A toy robot's larger eye needs a bright yellow iris round a lamp that serves as the pupil. Depths are in mm from the face of the head, plus being outward.

- The ABS head has a round seat 8.4 across with its floor at −0.3, inside a ring that stands to +1.0. A 5.3 hole goes on from the floor to −1.6, where the head's hollow begins.
- The lamp is a 3.0 LED with a flange 3.8 across and 1.0 thick. It comes in from behind, and its tip must show at about +1.75, which puts the flange's front at −2.4.
- The iris must hold the lamp central.
- A child may pick at it: allow for a 70 N pull.
- Indoors, with falls from 850 mm.
- One per robot, 200,000 a year.

Yellow ABS suits the iris, since it can be solvent welded to the ABS head and needs no paint. It is injection moulded as one turned shape.

The disc is 8.2 mm across, 0.2 mm under its seat. Its rim stops 0.2 mm below the ring's edge, so a fingernail finds little to lift, and it domes up to 1.4 mm round the pupil. The weld on the seat's floor covers 31 mm², so 70 N would load it to 2.3 MPa.

A sleeve 5.1 mm across runs back to −2.4 mm, where the LED's flange stops against it. That sets the lens 0.35 mm proud of the dome. The bore is 3.1 mm at the front and widens slightly to the rear, which lets the LED in easily and the core pin out.

CAD program (CadQuery, mm):

```python
"""Large eye. The yellow iris; z = 0 is the head's face."""

import cadquery as cq

BIG_RING_H = 1.0
IRIS_R = 4.1
IRIS_DOME = 0.6
LED_BORE = 3.1
LED_SLEEVE_D = 5.1
PUPIL_SEAT = -2.4

back, rim = PUPIL_SEAT, BIG_RING_H - 0.2
crown = (LED_BORE / 2, rim + IRIS_DOME)

eye = (
    cq.Workplane("XZ")
    .moveTo(*crown)
    .lineTo(crown[0] + 0.04, back)
    .lineTo(LED_SLEEVE_D / 2 - 0.05, back)
    .lineTo(LED_SLEEVE_D / 2, -0.3)
    .lineTo(IRIS_R, -0.3)
    .lineTo(IRIS_R, rim)
    .radiusArc(crown, -12)
    .close()
    .revolve(360, (0, 0), (0, 1))
)

result = eye
```
